A laboratory hand pipette throws off its tip when the thumb presses a button. We need the rod that carries this push to the ejector arm, 9 mm down and back. Heights on the common axis are from the handle deck's underside.

- Acetal button: blind socket, 2.96 mm across, +78 to +85.
- Return spring round the rod: 3.4 mm inside, +23.5 to +78, 2.6 to 4.6 N.
- Guide holes, entered from below: 3.25 mm from 0 to +2, 3.4 mm from +21.5 to +23.5.
- Retaining ring DIN 6799-1.9, 0.5 mm thick, under the deck: stops the return, pushes the arm.
- Arm's clip, snapped on from below: 3.3 mm eye, −0.5 to −4; two leaves, 3.7 mm apart at −10, 1.9 mm at their ends, −22.6. Stay above −26.

A jammed tip, 18.5 mm off this axis, puts 32 N on the rod. Water and ethanol reach it. Yearly need: 30,000.

The rod has to fit a spring, two guides and a snap-on clip. I take 3 mm bright bar: 32 N on 7.07 mm² is 4.5 MPa, but bending by the offset arm is to be tested. The bar leaves 0.2 mm a side inside the spring and keeps that long, thin coil from buckling. Only the ends are turned, because a 110 mm length would bend under the tool. 303 stainless cuts well and bears wiping.

The top is knurled and sits 0.04 mm tight in the acetal, against the spring's lift. Nothing above the ring's groove exceeds the bar, so the rod passes both guides from below.

At the foot, a cone from 1.6 to 3 mm spreads the leaves. They drop behind a flat shoulder 0.55 mm deep, with 0.4 mm of play so that they catch. Above the 1.9 mm neck the rod widens over 10 mm, since the leaning leaves would foul a full 3 mm.

The model, in CadQuery:

```python
"""Ejector pushrod. From below: head and neck for the arm's clip, groove for the E-clip; the top's knurl is drawn plain.

z = 0 is the rod's foot, 25 mm below the deck's underside. DECK_Z (the deck's top), PUSHROD_Z, LATCH_Z and ARM_TOP
are heights from the handle's bottom face, which lies 20.5 mm below the deck's underside."""

import cadquery as cq

WALL = 2
DECK_Z = 22.5
PUSHROD_D = 3
PUSHROD_Z = -4.5
PUSHROD_L = 110
LATCH_Z = -2.5
LATCH_NECK = 1.9
NECK_RUN = 1.5
NECK_TAPER = 10
ECLIP_GROOVE = 1.9
ECLIP_T = 0.5
ARM_TOP = DECK_Z - WALL - ECLIP_T


def half_section(*points):
    """The section through (radius, z) points, to be revolved."""
    return cq.Workplane("XZ").polyline(points).close()


r, neck, latch, groove = PUSHROD_D / 2, LATCH_NECK / 2, LATCH_Z - PUSHROD_Z, ARM_TOP - PUSHROD_Z
rod = half_section(
    (0, 0), (r - 0.7, 0), (r, 1.5), (r, latch), (neck, latch), (neck, latch + NECK_RUN),
    (r, latch + NECK_RUN + NECK_TAPER), (r, groove - 0.05),
    (ECLIP_GROOVE / 2, groove - 0.05), (ECLIP_GROOVE / 2, groove + ECLIP_T), (r, groove + ECLIP_T),
    (r, PUSHROD_L - 0.4), (r - 0.4, PUSHROD_L), (0, PUSHROD_L),
).revolve(360, (0, 0, 0), (0, 1, 0))

result = rod
```
